This plate carries a two-headed operating light and its electrical parts from a theatre ceiling. Positions are from its centre.

- Four M12 anchors on an 80 mm radius, at 65°, 115°, 245° and 295° from the x axis.
- A 56 mm steel column, flattened to 44 mm along x, is welded underneath, with a 40 mm spigot, 6 mm long, to centre it.
- Two power supplies lie flat against the plate and shed heat into it. They are centred 51 mm out on +x and −x, each with four M3 screws on 44.5 × 69.9 mm.
- Terminal blocks: one M4 screw each, 56 mm out on +y and −y.
- Earth: one M4 screw 90 mm out on +x and on −x.
- Mains cables pass in bushes for 12 mm holes, 76 mm out on +y and −y.
- A cover of 237.6 mm inside diameter goes over everything.
- Load: 450 N down and a tilting moment of 340 N m.
- 200 a year.

The plate has to be flat, weldable and able to take threads, so it is 8 mm S235 steel, painted. The outline and large holes are laser-cut. The small holes are drilled and tapped in a jig, because they need threads in the right places.

A 210 mm disc leaves 15 mm of metal outside the earth screws' centres and over 13 mm of room inside the cover. The thickness gives the M4 holes 8 mm of thread, of which the screws use about 6 mm, so no nuts are needed on the ceiling side, where nobody can reach them.

The anchor holes are 13.5 mm, which lets each anchor be 0.75 mm out of place. The centre hole is 40.5 mm, an easy fit that centres the column for welding. Both cable holes are 12 mm.

The anchors stand in two close pairs, so the bending of the plate under 340 N m is to be proved by a load test.

The part in FreeCAD (millimetres):

```python
"""Ceiling plate."""

import math

import FreeCAD as App
import Part
from FreeCAD import Vector

PLATE_D, PLATE_T, SPIGOT_D = 210, 8, 40
ANCHOR_D, ANCHOR_R, ANCHOR_ANGLES = 13.5, 80, (65, 115, 245, 295)  # for M12 anchors on PCD 160
SUPPLY_X = 51
SUPPLY_HOLES = (44.5, 69.9)
BLOCK_Y = 56
ENTRY_Y = 76
EARTH_X = 90
PLUG_D = 12


def polar(r, angle):
    return (r * math.cos(math.radians(angle)), r * math.sin(math.radians(angle)))


def cylinder(d, x=0, y=0):
    return Part.makeCylinder(d / 2, PLATE_T, Vector(x, y, -PLATE_T))


SUPPLY_SCREWS = [(SUPPLY_X + i * SUPPLY_HOLES[0] / 2, j * SUPPLY_HOLES[1] / 2) for i in (-1, 1) for j in (-1, 1)]
PLATE_HOLES = {3: SUPPLY_SCREWS, 4: [(0, BLOCK_Y), (EARTH_X, 0)]}

holes = [cylinder(SPIGOT_D + 0.5)]
holes += [cylinder(ANCHOR_D, *polar(ANCHOR_R, a)) for a in ANCHOR_ANGLES]
holes += [cylinder(PLUG_D, 0, y) for y in (ENTRY_Y, -ENTRY_Y)]
for d, places in PLATE_HOLES.items():
    holes += [cylinder(d, k * x, k * y) for k in (-1, 1) for x, y in places]

result = cylinder(PLATE_D).cut(holes)
Part.show(result)
```
